Closes the eye side of a sliding pod in a heated eyelash curler. Datum: pod underside, d forward, z up; the eye's axis is at d −17.

- Front housing: rear edge at d 1.38, side walls' inner faces at about x ±14.2.
- Fixed rails beside the pod: inner faces x ±14.7, rear faces d −0.7; the pod slides along them.
- Base below: at the sides its plate starts at d 2.7, with its top at z 4.7 there; in the middle its stem runs under the cover, up to z 2.5.
- Four 1.7 × 8 mm screws, 3.2 mm heads, x ±11.1. They clamp lugs with rear faces at d 8.6, z 7.4, and housing bosses ending at d 6, z 23.3.
- Circuit board, rear face at d 9.8; a button presses it backward with 3.5 N at z 13.
- Cell behind the board, rear face at d 5.0, needs 0.8 mm to swell.
- Soft pad, rear radius 22.4 mm, to be sealed; its foot's top is at z 31.9.
- Pad carrier, underside at z 29.2, pushes down with 18 N, shared with the housing.
- Pad and carrier are arched in front view, to a radius of 26.5 mm; their heights are given at the middle, the crown of the arch.
- May touch lid and cheek.
- Quantity: 200,000 a year.

The wall follows the eye: a 1.1 mm shell with its outer face at 20.1 mm radius. That puts its inner face at d 4.2, which gives the cell its 0.8 mm. Its outline towards lid and cheek is rounded to 0.4 mm.

At each side the cover butts on the housing's edge and leaves a groove for the rail, with 0.08 mm behind it and beside it. Tongues inside the housing's walls keep the two pieces in line.

The screws sit in wells 5.4 mm across that reach forward to the lugs and bosses, so 8 mm screws are long enough and their heads lie below the surface. Two props, 1.8 mm in diameter, back the board against the button's push. Two ribs under the carrier take their share of the 18 N.

The top lip presses 0.1 mm into the pad and its foot. The piece is moulded in ABS in a two-plate mould, with wells, ribs and tongues all drafted along the pull.

CAD program (CadQuery, mm):

```python
"""Cover. x runs across the pod, z up from its underside; d, the distance forward, is -y."""

from math import cos, radians, sin, tan
import cadquery as cq

FAR = 80  # cutters run this far
DRAFT, RIB_DRAFT, PLAY, GAP = 1, 0.6, 0.2, 0.1
EYE_D, JAW_R, JAW_T, ARCH_R = -17, 24, 2.8, 26.5
RAIL_X = 14.7
RAIL_D = (-0.7, 1.3)
RAIL_PLAY = 0.08
HEAD = 3.2
CLEAR = 2
POD_W = 31
BASE_D = 2.7
PAD_Z = 35
PAD_W = 3.2
PAD_H = 4
LIP_Z, SILL_Z = 32.9, 27.5  # the lips run along the pad, the sills lie under its ends
FLANGE_T = 1.8
PAD_FOOT = 0.9
PINCH = 0.1
COVER_R, COVER_T, COVER_Z, COVER_ANGLE, COVER_EDGE_R, COVER_FLOOR = 20.1, 1.1, 2.9, 46, 0.4, 2.2
TONGUE_X, TONGUE_D = 13.5, 5.5
RIB = 1
RIB_X = 7.4
RIB_D = 6.7
SCREW_X, SCREW_Z, TOP_SCREW_Z, TOP_BOSS_D = 11.1, 7.4, 23.3, 6
WELL = 5.4
WELL_FLOOR = 1.4
LUG_T = 1.2
PROP_X, PROP_Z, PROP = 9.6, 16, 1.8
BOARD_D = 9.8
BOARD_Z = (3.6, 26)
JAW_OUT = JAW_R + JAW_T / 2
FLANGE_Z = PAD_Z - PAD_H
COVER_IN = COVER_R + COVER_T
RIM_D = RAIL_D[1] + RAIL_PLAY
BAY_W, LIP_T = 2 * TONGUE_X - RIB, LIP_Z - FLANGE_Z - PAD_FOOT + PINCH
SCREWS, TOP_SCREWS = [[(-SCREW_X, z), (SCREW_X, z)] for z in (SCREW_Z, TOP_SCREW_Z)]
SCREW_ROWS = [(SCREWS, BOARD_D - LUG_T), (TOP_SCREWS, TOP_BOSS_D)]


def polar(r, angle):
    """(x, y) of a point round the eye's axis, seen from that axis."""
    return r * sin(radians(angle)), -r * cos(radians(angle))


def arch(top):
    """All that lies under an arch in front view."""
    return (
        cq.Workplane("XZ", origin=(0, 0, top - ARCH_R))
        .moveTo(-ARCH_R, 0)
        .threePointArc((0, ARCH_R), (ARCH_R, 0))
        .vLine(-FAR)
        .hLine(-2 * ARCH_R)
        .close()
        .extrude(FAR, both=True)
    )


def band(r0, r1, angle, top, bottom=0):
    """An arched bar round the eye's axis."""
    return (
        cq.Workplane("XY", origin=(0, -EYE_D, bottom))
        .moveTo(*polar(r0, -angle))
        .threePointArc(polar(r0, 0), polar(r0, angle))
        .lineTo(*polar(r1, angle))
        .threePointArc(polar(r1, 0), polar(r1, -angle))
        .close()
        .extrude(top + 1 - bottom)
        .intersect(arch(top))
    )


def middle(width):
    """All that lies within a width about the middle plane."""
    return cq.Workplane("XY").box(width, 4 * FAR, 4 * FAR)


def ribs(places, width, height, d, length, draft):
    """Drafted bars, sized at their tips at d; the places are the middles of their lower edges."""
    grow = 2 * length * tan(radians(draft))
    return (
        cq.Workplane("XZ", origin=(0, length - d, 0))
        .pushPoints([(x, z + height / 2) for x, z in places])
        .rect(width + grow, height + grow)
        .extrude(length, taper=draft)
    )


def pins(places, radius, d, length, draft):
    """Drafted round pins, sized at their tips at d."""
    return (
        cq.Workplane("XZ", origin=(0, length - d, 0))
        .pushPoints(places)
        .circle(radius + length * tan(radians(draft)))
        .extrude(length, taper=draft)
    )


root, low = -2, COVER_Z + PLAY

# tongues inside the housing's walls, lands that butt on its rear edge
cover = ribs([(-TONGUE_X, low), (TONGUE_X, low)], RIB, SILL_Z - low, TONGUE_D, TONGUE_D - root, RIB_DRAFT)
land_x = RAIL_X - 2 * PLAY
cover = cover.union(ribs([(-land_x, low), (land_x, low)], RIB, SILL_Z - low, RIM_D, RIM_D - root, RIB_DRAFT))

# room for the base
cover = cover.cut(
    cq.Workplane("XZ", origin=(0, PLAY - BASE_D, 0))
    .rect(FAR, 2 * (SCREW_Z - WELL / 2 + PLAY))
    .extrude(FAR)
)

# floor
cover = cover.union(
    ribs([(0, COVER_Z + GAP)], 2 * TONGUE_X, COVER_FLOOR, BASE_D - PLAY, BASE_D - root, RIB_DRAFT)
)

# screw wells
for places, d in SCREW_ROWS:
    cover = cover.union(pins(places, WELL / 2, d, d - root, RIB_DRAFT))

# props for the board
cover = cover.union(pins([(-PROP_X, PROP_Z), (PROP_X, PROP_Z)], PROP / 2, BOARD_D, BOARD_D, DRAFT))

# two ribs under the carrier; the leads pass between them
cover = cover.union(
    ribs([(-RIB_X, BOARD_Z[1]), (RIB_X, BOARD_Z[1])], RIB, PAD_H, RIB_D - PLAY, RIB_D, DRAFT)
    .intersect(arch(FLANGE_Z - FLANGE_T))
)

cover = cover.cut(cq.Workplane("XY", origin=(0, -EYE_D, 0)).circle(COVER_IN - PLAY).extrude(FAR))

wall = band(COVER_R, JAW_R - PAD_W / 2 + PINCH, COVER_ANGLE, LIP_Z, COVER_Z)
wall = (
    wall.faces()
    .sort(lambda f: f.Area())[-2]
    .edges()
    .fillet(COVER_EDGE_R)  # these edges meet lid and cheek
    .intersect(middle(POD_W))
    .cut(band(COVER_IN, JAW_OUT, COVER_ANGLE, LIP_Z - LIP_T).intersect(middle(BAY_W + GAP)))  # leaves the lip
)
cover = cover.union(wall)

# grooves for the rails
groove_x = RAIL_X - RAIL_PLAY + FAR / 4
cover = cover.cut(
    cq.Workplane("XY")
    .pushPoints([(x, RAIL_PLAY - RAIL_D[0] - FAR / 2) for x in (-groove_x, groove_x)])
    .rect(FAR / 2, FAR)
    .extrude(FAR)
)

for places, d in SCREW_ROWS:
    cover = cover.cut(pins(places, HEAD / 2 + PLAY, d - WELL_FLOOR, d - root, RIB_DRAFT))
    cover = cover.cut(cq.Workplane("XZ").pushPoints(places).circle(CLEAR / 2).extrude(FAR, both=True))

result = cover
```
